A flat seal is wanted for a large service lid of a paint robot.

- Opening: 230 × 250 mm, corner radius 50 mm, with a flat milled rim round it.
- Lid: 3 mm aluminium sheet, 266 × 286 mm, corner radius 68 mm, on the same centre.
- Eight M5 screws, from that centre: (±124, ±62) and (±58, ±134). Their threaded holes go through the rim to the robot's inside, so a bonded sealing washer lies under each head.
- At each screw a steel spacer ring, 8 mm outside and 2 mm high, sets the distance between lid and rim.
- It seals wash water and solvent out, and air at up to 30 mbar in.
- The thin lid must not be bowed between its screws.
- It has to survive repeated opening. 200 robots a year, one seal in each.

A thin lid with screws up to 124 mm apart can't press hard, so the seal has to be soft. Solid rubber would bow the sheet. I use closed-cell FKM sponge: it yields easily, its cells don't soak up water, and FKM stands hydrocarbons such as white spirit and xylene. It doesn't stand ketones and esters, such as acetone and butyl acetate, which many paint thinners contain: they swell it. So the robot must be washed with a solvent free of them, and a swollen seal must be renewed.

The spacer rings fix the gap at 2 mm. Sheet 3 mm thick is then squeezed by a third, which takes up small errors in lid and rim, and the squeeze is the same whoever tightens the screws.

The shape is a plain frame, cut from sheet. Its outside follows the lid and its inside the opening, so it is 18 mm wide. Eight 8 mm holes fit round the rings and hold them in place while the lid goes on. The holes lie in the middle of the frame, with 5 mm of sponge on either side, so the sponge runs unbroken past every screw. It can't close the threaded holes themselves, which lead inside: the bonded washers under the heads do that, and must go back on each time the lid is closed.

The model, in FreeCAD:

```python
"""Shoulder gasket."""

import FreeCAD as App
import Part
from FreeCAD import Vector

GASKET = 3
GASKET_GAP = 2
GASKET_RINGS = {4: (4.3, 7, GASKET_GAP), 5: (5.3, 8, GASKET_GAP)}  # one in each hole of a gasket takes the screw's force and sets the squeeze


def corners(x, y):
    return tuple((a * x, b * y) for a, b in ((1, 1), (-1, 1), (-1, -1), (1, -1)))


HATCH = (230, 250)
HATCH_RIM = 18
HATCH_CORNER = 50
HATCH_SPOTS = (*corners(HATCH[0] / 2 + 9, 62), *corners(58, HATCH[1] / 2 + 9))


def rounded(width, height, radius, thickness):
    plate = Part.makeBox(width, height, thickness, Vector(-width / 2, -height / 2, 0))
    upright = [e for e in plate.Edges if abs(e.CenterOfMass.z - thickness / 2) < 1e-6]
    return plate.makeFillet(radius, upright)


def hatch_plate(thickness, rim=0):
    return rounded(HATCH[0] + 2 * rim, HATCH[1] + 2 * rim, HATCH_CORNER + rim, thickness)


def flat_piece(outline, thickness, spots, hole, window):
    holes = [Part.makeCylinder(hole / 2, thickness, Vector(x, y, 0)) for x, y in spots]
    return outline.cut([window] + holes)


outline = hatch_plate(GASKET, HATCH_RIM)
spots = HATCH_SPOTS
screw = 5
window = hatch_plate(GASKET)

result = flat_piece(outline, GASKET, spots, GASKET_RINGS[screw][1], window)
Part.show(result)
```
